Job: hold a 2.3 kg battery down on the flat chassis of a small mobile robot, and keep it from walking in any direction.

The pack is a box of 220 x 100 x 68 mm with 3 mm rounded edges. Foam pads, 5 mm thick when free, lie under it and on top of it; both layers should end up squeezed to 3.5. Take the pack's middle on the chassis as datum, with X along its length. Four M4 nuts wait in the chassis at x = ±123, y = ±14.

The robot may brake at up to 8 m/s² along X, about the limit of its tyres' grip, and turns on the spot. It is also laid upside down for service, so the full weight, 23 N, may hang in the strap. The hall is dry and dusty. Mechanics must get the pack out from above. We build 3,000 robots a year.

The forces are small: 23 N hanging, and 2.3 kg × 8 = 18 N in braking. Stiffness and a firm grip on the foam matter more than strength. A cross of 2 mm DC01 with arms 50 wide, laser cut, bent and zinc plated, is ample.

It is bent as a hat over the pack's length. Inside it is 75 high, which is the pack's 68 plus two pads at 3.5. Tightening the four screws therefore brings the foam to its set squeeze, and nobody has to judge it. The legs stand 1 mm off the pack's ends and stop it along X.

Across the pack, two tabs fold down from the top, also 1 mm off its sides. They are 25 long and lap the pack by about 19 mm, so it can't slip out sideways in a turn. The feet reach 130 from the middle and leave the screws open from above. Once these are out and the pack is unplugged, strap and pack lift straight off.

The model, in CadQuery:

```python
"""Battery strap."""

import cadquery as cq

SHEET = 2
BEND_R = 2
CLEAR = {3: 3.4, 4: 4.5, 5: 5.5, 6: 6.6, 8: 8.5}
PACK = (220, 100, 68)
PAD_SET = 3.5
STRAP_W, STRAP_PLAY, STRAP_FOOT, STRAP_HOLES, STRAP_TAB = 50, 1, 130, (246, 28), 25


def hat(half, foot, height, t, plane):
    """Section of a bent hat: half its outer width, half its width over the feet, and its height."""
    r, big = BEND_R, BEND_R + t
    return (
        cq.Workplane(plane)
        .moveTo(0, height)
        .hLineTo(half - big)
        .tangentArcPoint((big, -big))
        .vLineTo(t + r)
        .tangentArcPoint((r, -r))
        .hLineTo(foot)
        .vLineTo(0)
        .hLineTo(half - t + big)
        .tangentArcPoint((-big, big))
        .vLineTo(height - t - r)
        .tangentArcPoint((-r, r))
        .hLineTo(0)
        .mirrorY()
    )


def channel(half, top, height, plane, sheet=SHEET, bend=BEND_R):
    """Section of a bent U that opens downward, its back lying on v = top."""
    big = bend + sheet
    return (
        cq.Workplane(plane)
        .moveTo(0, top)
        .hLineTo(half - big)
        .tangentArcPoint((big, -big))
        .vLineTo(top - height)
        .hLineTo(half - sheet)
        .vLineTo(top - big)
        .tangentArcPoint((-bend, bend))
        .hLineTo(0)
        .mirrorY()
    )


STRAP_H = PACK[2] + 2 * PAD_SET + SHEET

half, side = PACK[0] / 2 + STRAP_PLAY + SHEET, PACK[1] / 2 + STRAP_PLAY + SHEET
strap = (
    hat(half, STRAP_FOOT, STRAP_H, SHEET, "XZ")
    .extrude(STRAP_W / 2, both=True)
    .union(channel(side, STRAP_H, STRAP_TAB, "YZ").extrude(STRAP_W / 2, both=True))
    .edges("|Z")
    .filter(lambda e: e.Length() < SHEET + 0.1)
    .fillet(4)
    .faces("<Z")
    .workplane(origin=(0, 0, 0))
    .rarray(*STRAP_HOLES, 2, 2)
    .hole(CLEAR[4])
)

result = strap
```
